A motorcycle's trip counter needs a wheel that takes its drive from a worm and passes it to the first number drum. It turns freely on a 4 mm steel shaft. From the drum's rear face, the brass worm crosses 13.7 mm behind, with its axis 11 mm from the shaft's: single right-hand thread, module 1, pitch diameter 8 mm, 14 turns to one of the wheel. A 7 mm retaining clip on the shaft stands 19.4 mm behind. A pawl in the drum reaches in to 3.0 mm from the axis, from 0.2 mm in front of the face; the drum must be free to run ahead in steps of one digit, held by about 2.3 N mm. Another part on the shaft begins 2.0 mm in front. A parallel 2 mm axle lies 9.8 mm away. 20,000 a year.

Worm wheel, spacing hub and ratchet are one moulding in PA6, so nothing can slip between them.

The wheel has 14 teeth of module 1 and a face of 2.5 mm. Its driven flanks slant at the worm's lead angle, about 7 degrees, while the idle flanks are straight. Each tooth therefore tapers along its width and leaves the mould in a straight pull. The tips reach 7.8 mm and clear the parallel axle by 1 mm.

Ten ratchet teeth, one for each digit, rise from a radius of 2.9 to 3.65 mm. They are 1.7 mm long and end before the next part on the shaft.

The hub is 10 mm across and fills the length between drum and clip. It is wider than the clip, which leaves a free ring for the gate. The bore is 4.15 mm at the drum's face and widens slightly toward both ends for draft.

The model, in CadQuery:

```python
"""Trip wheel."""

from math import acos, cos, degrees, pi, radians, sin, tan
import cadquery as cq

DIGIT = 36
TRIP_X = -10.3
RESET_D = 4
FLUTE_AT = -90
PAWL_AT = 90
LEAD = 8  # degrees by which the reset takes a drum past zero, so that its pawl drops in
THIRD = (1, 14, 8)
WORM_X = -24
WHEEL_HALF = 1.25
FRAME_X = (-30.5, 22.4)


def polar(r, angle):
    return r * cos(radians(angle)), r * sin(radians(angle))


def rod(d, z0, z1, draft=0):
    """A round boss or hole, d across at z0, narrowing by its draft toward z1."""
    end = d / 2 - abs(z1 - z0) * tan(radians(draft))
    return (
        cq.Workplane("XZ")
        .polyline([(0, z0), (d / 2, z0), (end, z1), (0, z1)])
        .close()
        .revolve(360, (0, 0), (0, 1))
    )


def teeth(m, z, height, first=0, addendum=0.9, backlash=0.12):
    """Involute teeth of 20 degrees on their root circle; the first stands at the angle given."""
    pitch, root = m * z / 2, m * (z / 2 - 1.2)
    base = pitch * cos(radians(20))
    tip = pitch + addendum * m
    middle = (base + tip) / 2

    def inv(r):
        a = acos(min(base / r, 1))
        return tan(a) - a

    def half(r):
        return degrees((pi * m / 2 - backlash) / (2 * pitch) + inv(pitch) - inv(r))

    outline = cq.Workplane("XY", origin=(0, 0, height)).moveTo(*polar(root, first - half(base)))
    for k in range(z):
        a = first + k * 360 / z
        outline = (
            outline.lineTo(*polar(base, a - half(base)))
            .threePointArc(polar(middle, a - half(middle)), polar(tip, a - half(tip)))
            .lineTo(*polar(tip, a + half(tip)))
            .threePointArc(polar(middle, a + half(middle)), polar(base, a + half(base)))
            .lineTo(*polar(root, a + half(base)))
            .threePointArc(polar(root, a + 180 / z), polar(root, a + 360 / z - half(base)))
        )
    return outline.close().val()


def worm_wheel(stage, middle=0, first=0):
    """Its driven flanks are helical, at the worm's lead angle; at the height middle, the first tooth stands at the angle given."""
    m, z, d = stage
    lean = WHEEL_HALF * m / d  # along the pitch circle, over half the face
    turn = degrees(2 * lean / (m * z))
    thick = teeth(m, z, middle + WHEEL_HALF, first + turn, addendum=0.8, backlash=0.06)
    thin = teeth(m, z, middle - WHEEL_HALF, first, addendum=0.8, backlash=0.06 + 2 * lean)
    # the idle flanks are straight, to leave the mould
    return cq.Workplane(obj=cq.Solid.makeLoft([thick, thin], True))


TRIP_BACK = FRAME_X[0] + 0.8 - TRIP_X
DRIVE_FIRST = 90 + DIGIT / 2  # a tooth of the drive wheel meets its worm at zero
RATCHET_R = 2.9
RATCHET_TIP = 3.65
RATCHET_W = 1.7

wheel = WORM_X - TRIP_X
ratchet_at = FLUTE_AT + PAWL_AT + DIGIT / 2 + LEAD
ratchet = (
    cq.Workplane("XY")
    .polyline([polar(r, ratchet_at + k * DIGIT) for k in range(10) for r in (RATCHET_R, RATCHET_TIP)])
    .close()
    .extrude(RATCHET_W)
)

result = (
    worm_wheel(THIRD, wheel, DRIVE_FIRST)
    .union(rod(10, wheel + WHEEL_HALF, 0, draft=0.6))
    .union(rod(10, wheel - WHEEL_HALF, TRIP_BACK, draft=0.6))  # wider than the clip that it runs on, which leaves a free rim for the gate
    .union(ratchet)
)
for end in (RATCHET_W, TRIP_BACK):
    result = result.cut(rod(RESET_D + 0.15, 0, end, draft=-0.55))
```
